Design the housing that closes a small plug-in relay and serves as its handle. Fitters must see the contacts through it.

Take x from the socket face, y from the centreline, z from the body's underside. The base is a 28.1 x 25 mm block centred on z = 13.6, with its upper edge at x = 5.6. On each side (±y) it has a lug 4.6 mm high, also centred on z = 13.6, from x = 3.5 to 5.5, reaching y = ±14.9.

The mechanism inside reaches y = ±13.75, x = 33.5 and z = 1.9 to 25.5; its long corners are free. Outside, stay within 40 x 34 x 30 mm. A wire clip may press on the flat top.

The relay is pulled out by this part with up to 50 N, by hand. Surrounding air reaches 55 °C, plus the coil's own heat. Live parts are inside, so it must be flame retardant. We need 500,000 a year.

Clear, tough and flame retardant points to polycarbonate, moulded in a polished cavity with 0.5° draft.

The outside is 30.6 x 27.2 mm at the mouth and ends at x = 35.3. Walls are 1 mm, with 1.15 mm at the sides and top. An inner step at x = 5.6 lands on the base, so a clip's force goes straight into it.

Each side has a window of 2.2 x 5 mm over the lug. The panels round them are relieved to about 1 mm, so that they spring out 0.6 mm as the lugs pass. The windows are centred on the height.

In an even pull, each strip below a window carries 25 N over 5 mm. Its section is 1 x 1.6 mm, so the stress is 25 x 5 / 8 / 0.427 = 37 MPa, below polycarbonate's 60 MPa or so. This strip is the weak point and should be pull-tested. The windows need a slide each in the mould.

The part in CadQuery (millimetres):

```python
"""Cover."""

from math import radians, tan
import cadquery as cq

LENGTH, WIDTH, HEIGHT = 35.3, 30.6, 27.2
MID_Z = HEIGHT / 2
WALL, SIDE_WALL = 1, 1.15
DRAFT = 0.5
MOUTH_X, RIM_X, BODY_X, RIM_STEP = 1.8, 5.9, 7.2, 0.45
CORNERS = (2.4, 1.7)  # chamfers on the long edges at high z and at low z
SNAP_Z, WINDOW_X, WINDOW_L, WINDOW_H = MID_Z, 3.4, 2.2, 5  # centred: the cover latches either way round
RELIEF_X, RELIEF_END, RELIEF_H = 13.7, 15.6, 15
BASE_X = 5.6


def whole(half):
    """A half outline and its mirror image."""
    return half + [(x, -y) for x, y in reversed(half)]


def cover_section(width, height, corners):
    y, low, high = width / 2, MID_Z - height / 2, MID_Z + height / 2
    top, bottom = corners[0], corners[-1]
    points = [
        (-y + bottom, low), (y - bottom, low), (y, low + bottom), (y, high - top),
        (y - top, high), (-y + top, high), (-y, high - top), (-y, low + bottom),
    ]
    return cq.Sketch().polygon(points + points[:1])


def drafted(x, section, length):
    return cq.Workplane("YZ", origin=(x, 0, 0)).placeSketch(section).extrude(length, taper=DRAFT)


lean = 2 * tan(radians(DRAFT))
rim, body, stop = (lean * (x - MOUTH_X) for x in (RIM_X, BODY_X, BASE_X))
inner_w, inner_h = WIDTH - 2 * SIDE_WALL, HEIGHT - 2 * WALL

mouth_section = cover_section(WIDTH, HEIGHT, [0.3])
rim_section = cover_section(WIDTH - rim, HEIGHT - rim, [0.3])
body_section = cover_section(WIDTH - body, HEIGHT - 2 * RIM_STEP, CORNERS)
cover = (
    cq.Workplane("YZ")
    .placeSketch(
        mouth_section.moved(cq.Location((0, 0, MOUTH_X))),
        rim_section.moved(cq.Location((0, 0, RIM_X))),
        body_section.moved(cq.Location((0, 0, BODY_X))),
    )
    .loft(ruled=True)
    .union(drafted(BODY_X, body_section, LENGTH - BODY_X))
    .faces(">X")
    .chamfer(0.2)
)

cover = cover.cut(drafted(MOUTH_X, cover_section(inner_w, inner_h, [0.2]), BASE_X - MOUTH_X))

# this step stops on the base
base_section = cover_section(inner_w - stop, inner_h - 2 * RIM_STEP, [corner - 0.6 for corner in CORNERS])
cover = cover.cut(drafted(BASE_X, base_section, LENGTH - SIDE_WALL - BASE_X))

# thinner panels let the sides spring over the lugs
relief = (
    cq.Workplane("XY", origin=(0, 0, SNAP_Z))
    .polyline(whole([(MOUTH_X, WIDTH / 2 - WALL), (RELIEF_X, inner_w / 2 + 0.04), (RELIEF_END, inner_w / 2 - 0.13)]))
    .close()
    .extrude(RELIEF_H / 2, both=True)
)
windows = cq.Workplane("XY", origin=(WINDOW_X, 0, SNAP_Z)).box(
    WINDOW_L, WIDTH, WINDOW_H, centered=(False, True, True)
)

result = cover.cut(relief).cut(windows)
```
